- Closes the rod end of a small air cylinder and holds the rod's bush and seal. Heights are from its lower, pressurised face.
- Housing: Ø26.5 seat up to a ledge at 5 mm, then a Ø28.6 step. An internal retaining ring bears down at 6.3 mm and reaches inward to Ø21. It has 0.2 mm of play in its groove, so air lifts ring and part by that much.
- Rod: Ø7.88, sliding through the centre.
- Rod bush: Ø10.85 sleeve, 5 mm long, pressed in from below to its Ø14 flange.
- Seals: quad ring 7.65 × 1.78 on the rod, above the bush; O-ring 23.52 × 1.78 against the seat.
- A moving part comes down to 9.3 mm.
- Air pushes it upward with 350 N at 7 bar, and 500 N in a fault at 10 bar.
- It comes out at every seal change. One per cylinder, 300 a year.

Bush and seat must share one axis or the rod will bind. So the spigot, the O-ring groove and the bush's bore are turned in one chucking, from 6061-T6, and the top in a second.

The spigot is Ø26.46, an easy slip into the seat. Its groove is Ø23.7, which squeezes the O-ring from 1.78 to 1.4 mm. A 1.3 mm flange fills the height between ledge and retaining ring.

The bush takes 5 mm, the rod seal needs 2.4 mm and the lip above it has 1.2 mm. That makes 8.6 mm, more than the 6.3 mm under the ring. A Ø16 boss carries the extra height up through the ring and stays 0.7 mm below the moving part, or 0.5 mm once air has lifted it by the ring's play. The lip's Ø8.2 hole clears the rod. The bush's bore is Ø10.8 H7 for a firm press fit.

The part in CadQuery (millimetres):

```python
"""Gland."""

from math import radians, tan
import cadquery as cq

EDGE = 0.3  # broken edges
FIT = 0.04  # clearance of a slip fit, off the shaft
SEAT_D = 26.5
SEAL_LEAD = 30  # flank of the cones that the seals pass
GLAND_H = 6.3
GLAND_BOSS_D = 16
GLAND_BOSS_H = 2.3
GLAND_FLANGE_D, GLAND_FLANGE_T = 28.4, 1.3
GLAND_GROOVE_D, GLAND_GROOVE_W, GLAND_GROOVE_Z = 23.7, 2.4, 1.1
GLAND_BORE, GLAND_LIP_D, SEAL_ROOM = 10.8, 8.2, 2.4
GUIDE_L = 5


def cone_length(step, flank=SEAL_LEAD):
    """Length of a seal's lead-in that narrows by step on the radius."""
    return step / tan(radians(flank))


rim, root, bore, lip = (SEAT_D - FIT) / 2, GLAND_GROOVE_D / 2, GLAND_BORE / 2, GLAND_LIP_D / 2
groove, flange, top = GLAND_GROOVE_Z, GLAND_H - GLAND_FLANGE_T, GLAND_H + GLAND_BOSS_H
gland = (
    cq.Workplane("XZ")
    .polyline([
        (bore + EDGE, 0), (rim - EDGE, 0), (rim, EDGE), (rim, groove), (root, groove), (root, groove + GLAND_GROOVE_W),
        (rim, groove + GLAND_GROOVE_W), (rim, flange), (GLAND_FLANGE_D / 2, flange), (GLAND_FLANGE_D / 2, GLAND_H),
        (GLAND_BOSS_D / 2, GLAND_H), (GLAND_BOSS_D / 2, top), (lip, top),
        (lip, GUIDE_L + SEAL_ROOM), (bore, GUIDE_L + SEAL_ROOM), (bore, cone_length(EDGE)),
    ])
    .close()
    .revolve(360, (0, 0, 0), (0, 1, 0))
)

result = gland
```
